A pool cleaning robot sucks dirt through a slot in its flat underside, which rides 16 mm above the pool floor. We need the piece that closes most of that gap behind the slot, so that water is drawn from the front. Take the screw line as datum. The slot is 160 mm wide and its rear edge lies 10.5 mm ahead of the line; rubber flaps begin 6 mm behind it. Four screws sit 20 and 70 mm either side of the middle, each on a collar 5.6 mm across and 1.2 mm high. Steel strips 10 mm wide, centred on the line, clamp against the collars. The piece drags over grit and tile joints in chlorinated water, in both directions. 20,000 a year.

It has to bend over tile joints and spring back, so it is one EPDM moulding, which stands chlorine well. The section is an L, 220 mm long, and overlaps the slot by 30 mm at each end.

The flange is 1.5 mm thick. Clamped down to the 1.2 mm collars it is squeezed by 20 per cent, and the screws can't crush it further. Its 6.2 mm holes slip over the collars. It ends 5.5 mm behind the screw line, half a millimetre short of the flaps.

The blade hangs 2.5 mm behind the slot, just clear of the clamp strips. It tapers from about 2.3 mm at the root to 1 mm at the tip, so the bend spreads along it instead of gathering at the root, and it leaves the mould easily. The tip stops 2 mm above a flat floor: that closes most of the gap without constant drag on the drive.

The part in OpenSCAD (millimetres):

```openscad
// Squeegee.

$fn = 96;

FLOOR = 16;
STRIP_HOLES = 50;
FLAP_T = 1.5;
STRIP_X = 45;
FLAP_HOLE = 6.2;
eps = 0.01;

module strip_holes(x, y) {
    for (s = [1, -1], dx = [-STRIP_HOLES / 2, STRIP_HOLES / 2])
        translate([s * (x + dx), y, 0])
            children();
}

module blade() {
    difference() {
        rotate([90, 0, 90])
            linear_extrude(height = 2 * 110, center = true)
                polygon([
                    [5.5, 0], [-8, 0], [-7.4, 2 - FLOOR], [-6.4, 2 - FLOOR],
                    [-5.6, -FLAP_T], [5.5, -FLAP_T]
                ]);
        strip_holes(STRIP_X, 0)
            translate([0, 0, -FLAP_T - eps])
                cylinder(d = FLAP_HOLE, h = FLAP_T + 2 * eps);
    }
}

blade();
```
